High on the mast of a self-driving stacker sits a sheet-steel housing with the navigation computer in it. It is open at the back, and this part closes it. A fitter takes it off to reach the computer, standing on a ladder.

- The housing is 760 mm wide and 291 high outside, of 2 mm sheet. Its two upper corners are rounded to 95 mm, the lower ones square.
- Four tapped M5 tabs lie flush with its rear edge, 250 mm to each side of the middle, 19 mm below the top and 19 mm above the bottom.
- A box on the roof, 198 mm wide, overhangs the rear edge by 17 mm, right down to the roof's level.
- There is no load but handling; the air is dry and dusty.
- 300 a year, seen from all around.

With the tabs flush with the housing's edge, the cover can be a plain flat sheet, and no fold is needed. I cut it by laser from 2 mm DC01, which takes paint well. It weighs about 3.4 kg, so one hand can hold it on a ladder.

The outline repeats the housing's outside, 760 mm wide with 95 mm upper corners, so the sides and the bottom end flush and nothing stands up behind the overhanging roof box. A rim folded over the roof would foul that box. The flat sheet slips in from below. At the housing's full 291 mm its top edge would end exactly at the foot of that box, with no gap, and paint and the housing's weld tolerance would make the two meet. So the top edge lies 1 mm lower, which leaves the sheet 290 high, with the holes where the tabs are; it still covers half the thickness of the 2 mm roof.

Four 5.5 mm holes match the tabs, and leave the M5 screws a little room for the welded housing's tolerance. The cut edges are broken 0.3 mm on both sides by brushing before the paint, because the fitter's fingers hold the sheet there.

The part in FreeCAD (millimetres):

```python
"""Head cover. x = 0 is the housing's middle, and z is the height above the floor: the housing reaches from 1714 to 2005.
The cover's outer face lies on y = 0, and the housing lies toward -y."""

import math
import FreeCAD as App
import Part
from FreeCAD import Vector

SHEET_T = 2
EDGE_BREAK, FINGER_HOLE = 0.3, 25  # on the cut edges that a hand meets, and in holes above this size
HEAD_X = 380
HEAD_Z = (1714, 2005)
HEAD_R = 95
TOP_GAP = 1  # from the cover's top edge up to the foot of the overhanging roof box
TAB_HOLE = 17
TAB_X = 250
CLEAR = {3: 3.4, 4: 4.5, 5: 5.5, 6: 6.6, 8: 9, 10: 11, 12: 13.5, 16: 18}
SIDES = (1, -1)

HEAD_COVER_SCREWS = [(s * TAB_X, z) for z in (HEAD_Z[0] + SHEET_T + TAB_HOLE, HEAD_Z[1] - SHEET_T - TAB_HOLE) for s in SIDES]


def head_face():
    bottom, top = HEAD_Z[0], HEAD_Z[1] - TOP_GAP
    x, z = HEAD_X - HEAD_R, top - HEAD_R  # the rounded corners' centres
    d = HEAD_R * math.sqrt(0.5)
    right_bottom, left_bottom = Vector(HEAD_X, 0, bottom), Vector(-HEAD_X, 0, bottom)
    right, right_top = Vector(HEAD_X, 0, z), Vector(x, 0, top)
    left, left_top = Vector(-HEAD_X, 0, z), Vector(-x, 0, top)
    return Part.Face(Part.Wire([
        Part.LineSegment(right_bottom, right).toShape(),
        Part.Arc(right, Vector(x + d, 0, z + d), right_top).toShape(),
        Part.LineSegment(right_top, left_top).toShape(),
        Part.Arc(left_top, Vector(-x - d, 0, z + d), left).toShape(),
        Part.LineSegment(left, left_bottom).toShape(),
        Part.LineSegment(left_bottom, right_bottom).toShape(),
    ]))


def head_cover_blank():
    plate = head_face().extrude(Vector(0, -SHEET_T, 0))
    holes = [Part.makeCylinder(CLEAR[5] / 2, SHEET_T + 2, Vector(x, 1, z), Vector(0, -1, 0)) for x, z in HEAD_COVER_SCREWS]
    return plate.cut(holes)


blank = head_cover_blank().Solids[0]

# the outline's edges on both faces, without the screw holes and the short edges across the sheet
edges = [e for e in blank.Edges if e.Length > math.pi * FINGER_HOLE]
result = blank.makeChamfer(EDGE_BREAK, edges)
Part.show(result)
```
